Two ball bearings carry the rotor of a drone motor inside an aluminium column. This part keeps their inner rings apart.

- Bearings: 25 mm bore, 47 mm outside, inner ring shoulder 32 mm. Their facing sides are 23 mm apart.
- The column between them is bored to 42 mm.
- A 24.99 mm shaft, with a 0.6 mm chamfer on its end, is pushed in last, from above, when nobody can see or reach the part. It must find its way through.
- An end screw then clamps both inner rings and this part with about 9.4 kN.
- The outer rings are fixed in the column, both of them bonded, so the preload must not drift as the motor warms by some 60 K.
- It turns with the shaft, at up to 2,370 rpm, and may not touch the column.
- Yearly need: 800.

Heat decides the material. A steel spacer would grow less than the aluminium column: 23 mm x 11e-6 x 60 K = 0.015 mm, enough to shift the preload. Aluminium follows the column, and 7075 bears the clamping.

It is turned from 45 mm bar, which leaves room for a 41 mm rim: 30 mm outside, 25.2 mm bore, 23 mm long. The ends press on the inner rings only. Outside their chamfers they have 143 mm2, so 9.4 kN makes 66 MPa.

The blind assembly explains the rim, 41 mm across and 2 mm thick at mid-length. Before the shaft comes, it keeps the spacer within 0.5 mm of centre. The 0.8 mm lead-in at each end of the bore is wide enough to catch the shaft from there. Once the shaft is in, the bore centres the spacer to 0.1 mm, and the rim runs clear of the column.

The model, in OpenSCAD:

```openscad
// Bearing spacer.

$fn = 96;

COLUMN_H = 55;
SHOULDER_D = 42;
BEARING_ID = 25;
BEARING_W = 12;
LOWER_BEARING = 8;
UPPER_BEARING = COLUMN_H - BEARING_W;
SPACER_OD = 30;
SPACER_ID = BEARING_ID + 0.2;
SPACER_LEAD_IN = 0.8;
SPACER_RIM_D = SHOULDER_D - 1;  // centres it in the column until the shaft comes
SPACER_RIM_T = 2;
SPACER_L = UPPER_BEARING - LOWER_BEARING - BEARING_W;

eps = 0.01;

module lead_in() {
    translate([0, 0, -eps])
        cylinder(h = SPACER_LEAD_IN + eps,
                 r1 = SPACER_ID / 2 + SPACER_LEAD_IN + eps,
                 r2 = SPACER_ID / 2);
}

module spacer() {
    difference() {
        union() {
            cylinder(h = SPACER_L, d = SPACER_OD);
            translate([0, 0, (SPACER_L - SPACER_RIM_T) / 2])
                cylinder(h = SPACER_RIM_T, d = SPACER_RIM_D);
        }
        translate([0, 0, -eps])
            cylinder(h = SPACER_L + 2 * eps, d = SPACER_ID);
        lead_in();
        translate([0, 0, SPACER_L])
            mirror([0, 0, 1])
                lead_in();
    }
}

spacer();
```
